In an air-driven clamp, a steel fork on the piston rod moves a lever. This part links the two.

- Fork: 24 mm wide over both legs, with a 12.4 mm gap between them. Reamed 8 mm holes run through both legs; their outer edges may be sharp.
- Lever: steel, 12 mm thick, in the gap. It has a slot 8.1 mm wide, and slides about 3 mm along it and back in each stroke.
- Force: up to 340 N across the axis, reversing, every 10 seconds in shift work.
- It must go in from one side and come out again with hand tools when the lever is changed.
- Grease and dust are about.
- Needed: 20 a year.

Strength is no issue here. Taken as a beam over 18.2 mm between the legs' centres, 340 N gives 1.55 N·m, and a pin of about 8 mm sees 32 MPa. Wear decides, because the lever's slot rubs on one narrow line. So the pin is turned from 16MnCr5, case-hardened and ground to 7.93 mm, which leaves 0.07 mm in the fork.

A 12 mm head, 2.5 mm thick, stops it on one side. On the other, a groove 6 mm across and 0.75 mm wide takes a standard E-clip, with 3 mm of pin beyond it to back the groove.

A hardened corner needs a radius, here 0.5 mm under the head. On a sharp-edged hole that radius holds the head off, so I leave 25.2 mm between head and groove for a 24 mm fork. A 0.5 mm chamfer leads the pin in.

The model, in build123d:

```python
"""Clevis pin."""

from build123d import *

STANDING = (Align.CENTER, Align.CENTER, Align.MIN)
LEAD_IN, ROOT_R, PLAY = 0.5, 0.5, 0.04  # chamfer, radius under a hardened collar, running clearance
BUSH_PLAY = PLAY + 0.03  # this pin's whole play in the fork's reamed holes, which have no bush


def facing(at, z_dir, x_dir=None):
    return Location(Plane(origin=at, x_dir=x_dir, z_dir=z_dir))


CLEVIS = (24, 20, 46)
PIN_D = 8
PIN_HEAD, CLIP_GROOVE, PIN_TAIL = (12, 2.5), (6, 0.75), 3  # groove for DIN 6799 6
PIN_END_ROOM = 1.2  # under the clip, for the radius under the head
CLEVIS_GRIP = CLEVIS[0] + PIN_END_ROOM


def boss(at, along, d, length, mode=Mode.ADD):
    with Locations(facing(at, along)):
        Cylinder(d / 2, length, align=STANDING, mode=mode)


def outline(corners, radius=0):
    """A polygon; a corner may give its own radius as a third number."""
    turn = sum(a[0] * b[1] - a[1] * b[0] for a, b in zip(corners, [*corners[1:], corners[0]]))
    with BuildSketch() as shape:
        Polygon(*[c[:2] for c in (corners if turn > 0 else corners[::-1])], align=None)
        for corner in corners:
            if r := corner[2] if len(corner) > 2 else radius:
                fillet(shape.vertices().sort_by_distance((*corner[:2], 0))[0], r)
    return shape.sketch


def turned(profile, mode=Mode.ADD):
    """Revolves corners (radius, z) about z."""
    revolve(Plane.XZ * outline(profile), Axis.Z, mode=mode)


def drill(holes):
    for h in holes:
        if h.kind == "tapped":
            boss(h.at, h.along, h.d, h.thread, Mode.SUBTRACT)
        if h.depth > h.thread:
            boss(h.at, h.along, round(h.d - h.pitch, 1), h.depth, Mode.SUBTRACT)
        if h.seat[0]:
            boss(h.at, h.along, *h.seat, Mode.SUBTRACT)
        if h.sink:
            with Locations(facing(h.at, h.along)):
                Cone(h.sink / 2, h.d / 2, (h.sink - h.d) / 2, align=STANDING, mode=Mode.SUBTRACT)


def round_piece(profile, holes=()):
    """A turned piece: its outside from the lower end to the upper one, and its holes."""
    with BuildPart() as piece:
        turned([(0, profile[0][1]), *profile, (0, profile[-1][1])])
        drill(holes)
    return piece.part


def collar_profile(collar, collar_l, d, length, *root):
    """A collar on z = 0, and above it a shank with a lead-in; a hardened one has a radius at its root."""
    return [(collar / 2, 0), (collar / 2, collar_l), (d / 2, collar_l, *root), (d / 2, collar_l + length - LEAD_IN), (d / 2 - LEAD_IN, collar_l + length)]


def pin_profile(grip):
    return collar_profile(*PIN_HEAD, PIN_D - BUSH_PLAY, grip + CLIP_GROOVE[1] + PIN_TAIL, ROOT_R)


grip = CLEVIS_GRIP

with BuildPart() as pin:
    add(round_piece(pin_profile(grip)))
    with BuildSketch(Plane.XY.offset(PIN_HEAD[1] + grip)):
        Circle(PIN_D)
        Circle(CLIP_GROOVE[0] / 2, mode=Mode.SUBTRACT)
    extrude(amount=CLIP_GROOVE[1], mode=Mode.SUBTRACT)

result = pin.part
```
